A hand-guided lifting arm turns on a vertical bearing housing, and this part joins that housing to the pedestal below. The housing ends in a neck of 120 mm diameter and 25 mm length under a 140 mm shoulder; the neck's last 5 mm must stand out below as a pilot for the pedestal's recess.

The pedestal offers six 13.5 mm holes on a radius of 92 mm, and an 8 mm dowel on the same radius, midway between two of them. The joint carries up to 2.6 kN m of tilt from any direction as the arm goes round, and the bearing axis must stand square to the pedestal's face. Indoor use, 60 a year.

The neck is 25 mm long and 5 mm must show, so the flange is 20 mm thick. Its bore of 120.4 mm slips over the neck up to the shoulder, and it is welded there; S235 plate welds easily and is strong enough.

With six bolts on 92 mm radius, 2.6 kN m pulls the worst one with 2 x 2,600 / (6 x 0.092) = 9.4 kN, which an M12 bears easily. An outside diameter of 215 mm leaves 6.5 mm of metal beyond an 18 mm bolt head.

The disc is laser-cut, but welding warps it. So its face is machined square to the bearing seats afterwards, and only then are the six holes and the dowel hole drilled. The mating face stays free of paint.

The part in FreeCAD (millimetres):

```python
"""Housing flange."""

import math

import FreeCAD as App
import Part
from FreeCAD import Vector

FLANGE_D, FLANGE_T, FLANGE_R, FLANGE_BOLTS = 215, 20, 92, 6
HOUSING_PILOT = 120
PILOT_PLAY = 0.4
DOWEL_D = 8
CLEAR = {4: 4.5, 5: 5.5, 6: 6.6, 8: 9, 10: 11, 12: 13.5, 16: 17.5}


def spokes(turns, r, z=0):
    return [
        Vector(r * math.cos(math.radians(turn)), r * math.sin(math.radians(turn)), z)
        for turn in turns
    ]


def ring(count, r, z=0, start=0):
    return spokes([start + 360 * k / count for k in range(count)], r, z)


def drill(shape, places, d, depth):
    """Holes that go down from each place."""
    return shape.cut([Part.makeCylinder(d / 2, depth, place, Vector(0, 0, -1)) for place in places])


def round_tube(d, wall, length):
    return Part.makeCylinder(d / 2, length).cut(Part.makeCylinder(d / 2 - wall, length))


FLANGE_HOLES = ring(FLANGE_BOLTS, FLANGE_R, FLANGE_T)
FLANGE_DOWEL = spokes([30], FLANGE_R, FLANGE_T)


def make_housing_flange():
    flange = round_tube(FLANGE_D, (FLANGE_D - HOUSING_PILOT - PILOT_PLAY) / 2, FLANGE_T)
    flange = drill(flange, FLANGE_HOLES, CLEAR[12], FLANGE_T)
    return drill(flange, FLANGE_DOWEL, DOWEL_D, FLANGE_T)


result = make_housing_flange()
Part.show(result)
```
